Rubber pads on a clamp's gripping bar hold bricks by friction. This one is fixed to the bar's middle tube, which reaches 98 mm to each side of the centre, and must carry the rubber on to an outer tube that starts 260 mm from the centre when drawn out. When that tube is home, its own pad starts at 302 mm. The pad has half of the bar's face, a lane 39 mm wide. A steel strip, 25.4 × 9.53 mm, clamps it with two M8 flange bolts into bosses 12.7 mm thick and 17 mm high, 75 mm to each side of the centre. The clamp's posts stand 9 mm proud of the tubes, and the rubber must reach at least 25 mm beyond them. The pad presses with about 9 kN and carries 2 kN of weight, in dust and rain. Make 160 a year.

Natural rubber grips dry brick well and gives way to uneven faces. The pad is cut from an extruded profile, so its length costs no mould. It is 398 mm long: from the far end of the middle tube to 300 mm on the other side, which laps 40 mm onto the drawn-out tube and stops 2 mm short of the next pad.

The profile is 37 mm wide and 40 mm high, and so stands 31 mm proud of the posts. A channel through it holds the strip over an 8 mm base. The bosses stop the bolts after the base is squeezed by 0.5 mm, which holds the pad without crushing it. Wells of 22 mm let the bolts in, and their heads end 15 mm below the face. A V-groove 4 mm deep runs along the middle of the face and gives dust and water somewhere to go.

The model, in FreeCAD:

```python
"""Centre pad. x = 0 is the middle of its length, and the bar's centre lies at x = -101; the pad sits on the tubes at z = 0."""

import FreeCAD as App
import Part
from FreeCAD import Vector

T10 = 9.53
END_IN = 100
END_TRAVEL = 160
CENTRE_L = 196
PAD_H = 37
PAD_GROOVE = 4
PAD_T = 40  # 31 proud of the posts
PAD_LAP = 40
CENTRE_PAD_L = CENTRE_L / 2 + END_IN + END_TRAVEL + PAD_LAP
CENTRE_PAD_X = (CENTRE_PAD_L - CENTRE_L) / 2
PAD_STRIP_W = 25.4
PAD_PLAY = 0.4
PAD_WELL = 22
PAD_BASE = 8
CENTRE_PAD_SCREWS = (-75 - CENTRE_PAD_X, 75 - CENTRE_PAD_X)
PAD_OUTLINE = [(-PAD_H / 2, 0), (PAD_H / 2, 0), (PAD_H / 2, PAD_T - PAD_GROOVE), (PAD_H / 2 - PAD_GROOVE, PAD_T), (PAD_GROOVE, PAD_T), (0, PAD_T - PAD_GROOVE),
               (-PAD_GROOVE, PAD_T), (PAD_GROOVE - PAD_H / 2, PAD_T), (-PAD_H / 2, PAD_T - PAD_GROOVE)]
length = CENTRE_PAD_L
screws = CENTRE_PAD_SCREWS

points = [Vector(-length / 2, y, z) for y, z in PAD_OUTLINE]
pad = Part.Face(Part.makePolygon(points + points[:1])).extrude(Vector(length, 0, 0))

channel_w = PAD_STRIP_W + PAD_PLAY
channel = Part.makeBox(length + 2, channel_w, T10 + PAD_PLAY, Vector(-length / 2 - 1, -channel_w / 2, PAD_BASE))
pad = pad.cut(channel)

for x in screws:
    pad = pad.cut(Part.makeCylinder(PAD_WELL / 2, PAD_T + 2, Vector(x, 0, -1)))

result = pad
Part.show(result)
```
